Under the curved cover of a drum's waste bin, two latch sliders need a housing that guides them, takes their springs and keeps waste out.

Everything is measured in mm from the drum's axis (z) and the latch's middle (x across, y along). The cover's inner face is at z = 238.2 in the middle, and curves down to 234.7 at y = ±67. Each slider is a round-ended body 28 wide and 30 long, from z = 221 to 233.5, resting at y = ±49 and moving 6 inward. A bolt, 12 wide and 3 thick, crosses its foot and reaches x = ±31. Heels below the bolt hang to z = 218.5, with inner faces at x = ±16.7; they must bear on this piece when the cover is loaded.

Each spring is 6 across, 20 long when fitted, and pushes its slider outward. The plate above the cover has a lip, 28.4 wide and 127.4 long, that reaches through a round-ended hole in the cover, 30 by 129, down to z = 233.7 and keeps the sliders from lifting. It also has four bosses, 6.3 across, that end at z = 220, at x = ±10, y = ±21, for 2.9 screws from below.

With the drum upside down, up to 30 N of waste loads the cover. Plan on 100,000 a year.

The piece is a small deep box with sliding parts, so it is moulded in ABS, which keeps its size and feeds the heels' load into the cover. Its rim follows the cover's inner curve and seats there, except at the bolts' slots, against waste.

Inside it is 28.5 mm wide, 0.25 mm a side more than the sliders. They run on low rails, 1 mm above the floor, where grit does less harm. Slots let the bolts out through both sides and are long enough for the 6 mm stroke. Their edges lean 4°, because core and cavity shut on each other there. That avoids side slides.

The slots run up through the rim, so that the sliders can be put in from above. But the sliders have round ends alone as yet, which leave an opening about 18 mm long and 10 mm high over each bolt, up to the plate's lip. Litter can get in there, so with these sliders the case does not keep waste out. The sliders' designer is therefore asked to give each slider, before it is made, two upright walls, 1.5 mm thick, that carry its sides straight on past its inner round end: with outer faces at x = ±14, from z = 221 to 233.5, and at rest as far as y = ±34. They run inside the case, 0.2 mm under the plate's lip, and cover the slots' inner ends with about 0.5 mm of play at most. Pushed in, they end at y = ±28, clear of the plate's bosses, which reach y = ±24.2. The case has room for these walls, and needs them to keep waste out.

The walls, 2.2 mm thick at the floor and about 2.9 mm at the rim, pass between the heels with 0.2 to 0.4 mm of play. When waste pulls on a bolt, a heel meets the wall's foot, beside the 3.2 mm floor, the stiffest place.

Each spring stands in a small seat at y = ±14. Four holes in the floor take the screws that pull the case against the cover.

The model, in build123d:

```python
"""Latch case. The globe is the drum, whose axis is Y; its waist is at y = 0."""

import math
from functools import cache
from build123d import *

FINE = 0.6
SHUT_OFF = 4
SMALL_CLEAR = 3.3
GLOBE_R, GLOBE_WALL, HUB_FLAT = 241, 2.8, 60
SKIN = [(640, 11), (250, 24), (63, 87)]  # arcs from the waist to the end wall: radius, and the slope at which each ends
FINGER_Y = 49
SLIDER_Z = 221
SLIDER_W = 28
SLIDER_L = 30
SLIDER_TRAVEL = 6
BOLT_W = 12
CASE_HALF, CASE_WALL, CASE_DRAFT = SLIDER_W / 2 + 0.25, 2, 3
LATCH_SCREWS, CASE_FLOOR = [(x, y) for x in (-10, 10) for y in (-21, 21)], 3.2
SPRING_D = 6
SPRING_FITTED = 20
UP = (0, 0, 1)
DOWN = (0, 0, -1)
RIGHT = (1, 0, 0)
SIDES = (-1, 1)


def sin(a):
    return math.sin(math.radians(a))


def cos(a):
    return math.cos(math.radians(a))


def tan(a):
    return math.tan(math.radians(a))


def post(at, way, d, length, draft=FINE):
    """A round boss or core pin, d across at its start, that narrows along way."""
    plane = Plane(at, z_dir=way)
    return Solid.make_cone(d / 2, d / 2 - length * tan(draft), length, plane) if draft else Solid.make_cylinder(d / 2, length, plane)


def block(xs, ys, zs, way=UP, draft=FINE, r=0, end=0):
    """A rib, pad or pocket between the given limits that narrows along way; r rounds its corners, end the edges of its far face."""
    spans, k = (sorted(xs), sorted(ys), sorted(zs)), [abs(v) for v in way].index(1)
    origin = [sum(s) / 2 for s in spans]
    origin[k] = spans[k][way[k] < 0]
    length, w, h = (spans[(k + i) % 3][1] - spans[(k + i) % 3][0] for i in range(3))
    plane = Plane(origin, x_dir=[int(i == (k + 1) % 3) for i in range(3)], z_dir=way)
    with BuildPart() as p:
        for at, less in ((0, 0), (length, length * tan(draft))):
            with BuildSketch(plane.offset(at)):
                if 2 * r >= min(w, h):
                    SlotOverall(max(w, h) - 2 * less, min(w, h) - 2 * less, rotation=90 * (h > w))
                elif r:
                    RectangleRounded(w - 2 * less, h - 2 * less, r - less)
                else:
                    Rectangle(w - 2 * less, h - 2 * less)
        loft(ruled=True)
        if end:
            fillet(faces().sort_by(Axis(origin, way))[-1].edges(), end)
    return p.part


MERIDIAN = Plane((0, 0, 0), x_dir=DOWN, z_dir=RIGHT)  # its x is the radius, its y is Y


def inside_corners(shape, longer=0):
    """The edges, over a given length, at which two faces meet in a sharp inside corner."""
    normals = {}
    for face in shape.faces():
        for edge in face.edges().filter_by(lambda e: e.length > longer):
            normals.setdefault(edge, []).append(face.normal_at(edge @ 0.5))
    return ShapeList(edge for edge, (one, *other) in normals.items() if other and one.get_angle(other[0]) > 35 and one.cross(other[0]).dot(edge % 0.5) < 0)


def skin_arcs():
    r, y, start = GLOBE_R, 0, 0
    for radius, end in SKIN:
        centre = (r - radius * cos(start), y - radius * sin(start))
        yield centre, radius, start, end
        r, y, start = centre[0] + radius * cos(end), centre[1] + radius * sin(end), end


def skin(slope, inset=0):
    """(radius, y) of the point where the skin has that slope."""
    (r, y), radius = next((c, radius) for c, radius, start, end in skin_arcs() if slope <= end)
    return r + (radius - inset) * cos(slope), y + (radius - inset) * sin(slope)


def end_wall(r, inset=0):
    """Distance from the waist to the shallow cone that closes each end."""
    r0, y0 = skin(SKIN[-1][1], inset)
    return y0 + (r0 - max(r, HUB_FLAT)) / tan(SKIN[-1][1])


@cache
def barrel(inset=0):
    """The globe's outer form, or a form parallel to it."""
    with BuildPart() as p:
        with BuildSketch(MERIDIAN):
            with BuildLine():
                r, y = skin(SKIN[0][1], inset)
                ThreePointArc((r, -y), skin(0, inset), (r, y))
                for s in SIDES:
                    for centre, radius, start, end in list(skin_arcs())[1:]:
                        ThreePointArc(*[(r, s * y) for r, y in (skin(a, inset) for a in (start, (start + end) / 2, end))])
                r, y = skin(SKIN[-1][1], inset)
                flat = end_wall(0, inset)
                Polyline((r, y), (HUB_FLAT, flat), (0, flat), (0, -flat), (HUB_FLAT, -flat), (r, -y))
            make_face()
        revolve(axis=Axis.Y)
    return p.part


def bolt_slots():
    return [block((-25, 25), (s * (FINGER_Y - BOLT_W / 2 - SLIDER_TRAVEL), s * (FINGER_Y + BOLT_W / 2 + 0.1)), (SLIDER_Z - 0.2, GLOBE_R), UP, -SHUT_OFF) for s in SIDES]


w, length, floor = CASE_HALF, FINGER_Y + SLIDER_L / 2 + 0.05, SLIDER_Z - 1
with BuildPart() as p:
    add(block((-w - CASE_WALL, w + CASE_WALL), (-length - CASE_WALL, length + CASE_WALL), (floor - CASE_FLOOR, GLOBE_R), UP, -CASE_DRAFT, w + CASE_WALL))
    add(block((-w, w), (-length, length), (floor, GLOBE_R), UP, -FINE, w), mode=Mode.SUBTRACT)
    fillet(inside_corners(p.part), 1)
    add(barrel(GLOBE_WALL), mode=Mode.INTERSECT)
    add(bolt_slots(), mode=Mode.SUBTRACT)
    end = FINGER_Y - SLIDER_L / 2 - SPRING_FITTED
    for s in SIDES:
        add([block((x - 0.8, x + 0.8), (s * 28, s * 60), (floor, SLIDER_Z)) for x in (-7, 7)])  # rails
        add(block((-4.6, 4.6), (s * (end - 1.6), s * (end + 5)), (floor, floor + 7)))  # spring seat
        add(block((-SPRING_D / 2 - 0.2, SPRING_D / 2 + 0.2), (s * end, s * (end + 6)), (floor, floor + 8), UP, -FINE), mode=Mode.SUBTRACT)
    add([post((x, y, floor - CASE_FLOOR), UP, SMALL_CLEAR, CASE_FLOOR, 0) for x, y in LATCH_SCREWS], mode=Mode.SUBTRACT)

result = p.part
```
